- Presses a drone's arm tube into the motor mount below it, and covers the leads where they leave the tube.
- Datum: motor axis at the tube's height; x outward, z up.
- Tube: 30 mm across, gripped between x = -98 and its end at x = -64.
- Mount: flat top at z = 0, with M3 threads at x = -92 and -72, y = ±19.5.
- Leads, about 10 mm across, leave the tube's upper half and drop into an opening in the mount, from x = -68 to -50.
- The spinning rotor, 45 mm in radius, starts at z = 1.
- Thrust of 138 N at x = 0 prises the mount about the tube's end: 138 x 64 / 28 = 315 N on the inner pair of screws, besides the clamping force.
- Rain, spray mist; 12,000 wanted yearly.

The cap must squeeze the tube and not bottom on the mount first. Its underside therefore starts at z = 1.2, and the screws work across that gap.

6061-T6 is forged to shape with 3° of draft on flange and bosses; then the seat is bored to 30 mm and the screw holes are drilled. The shell over the tube is 3 mm thick. Each screw has a boss 8.4 mm across, rising to z = 8, and a 3 mm flange ties the bosses to the shell. The 315 N is shared by two M3 screws, a light load for them.

Past the tube's end the cap continues as a hood. Inside it is about 12 mm high, enough for the 10 mm bundle to turn down into the mount. Its nose tapers and stops at x = -46.5, which leaves 1.5 mm to the rotor.

The model, in build123d:

```python
"""Mount cap."""

import math
from build123d import *

DRAFT = 1
FORGE_DRAFT = 3
CLEAR = {2.5: 2.9, 3: 3.4, 4: 4.5, 5: 5.5}  # clearance holes
TUBE_D = 30
TUBE_STOP = 64
SADDLE_END = -98
SADDLE_D = 36
SADDLE_GAP = 1.2
SADDLE_SCREWS = [(x, y) for x in (-92, -72) for y in (-19.5, 19.5)]
CAP_BOSS = 8
SADDLE_STOCK = 1


def tan(degrees):
    return math.tan(math.radians(degrees))


def outline(points, corner=0, plane=Plane.XY):
    """A polygon with rounded corners."""
    if sum(a[0] * b[1] - a[1] * b[0] for a, b in zip(points, points[1:] + points[:1])) < 0:
        points = points[::-1]
    with BuildSketch(plane) as sketch:
        Polygon(*points, align=None)
        if corner:
            fillet(sketch.vertices(), corner)
    return sketch.sketch


def turned(profile, axis=Axis.Z):
    """A solid of revolution from (radius, height) points."""
    points = profile if axis == Axis.Z else [(along, radius) for radius, along in profile]
    with BuildPart() as solid:
        revolve(outline(points, plane=Plane.XZ), axis)
    return solid.part


def peg(diameter, start, end, draft=DRAFT):
    """A drafted round boss or core along z, which narrows from start to end."""
    return turned([(0, start), (diameter / 2, start), (diameter / 2 - abs(end - start) * tan(draft), end), (0, end)])


def saddle_bore(hood=False, bored=False):
    """Seat for the 30 mm arm tube and its shoulder; under the cap's hood the cable way goes on."""
    r, shoulder = TUBE_D / 2, 0.3 - TUBE_STOP
    forged = r - SADDLE_STOCK
    behind = [(r - 3, shoulder), (r - 3.5, -51), (0, -50)] if hood else [(r - 3, shoulder), (0, shoulder + 1)]
    wall = [(r, SADDLE_END + 0.5), (r, -TUBE_STOP)] if bored else [(forged, SADDLE_END + 0.5 + SADDLE_STOCK)]
    return turned([(0, SADDLE_END), (r + 0.5, SADDLE_END), *wall, (forged, -TUBE_STOP), *behind], Axis.X)


drilled = True

r = SADDLE_D / 2
with BuildPart() as cap:
    add(turned([(0, SADDLE_END), (r - 2.5, SADDLE_END), (r, SADDLE_END + 0.4), (r, -61), (r - 2, -49), (r - 3.5, -47.5), (0, -46.5)], Axis.X))
    extrude(outline([(-92, -22.5), (-72, -22.5), (-72, 22.5), (-92, 22.5)]), SADDLE_GAP + 3, taper=FORGE_DRAFT)
    with Locations(*SADDLE_SCREWS):
        add(peg(8.4, 0, CAP_BOSS, FORGE_DRAFT))
    split(bisect_by=Plane.XY.offset(SADDLE_GAP), keep=Keep.TOP)
    add(saddle_bore(hood=True, bored=drilled), mode=Mode.SUBTRACT)
    if drilled:
        with Locations(*SADDLE_SCREWS):
            Hole(CLEAR[3] / 2)

result = cap.part
```
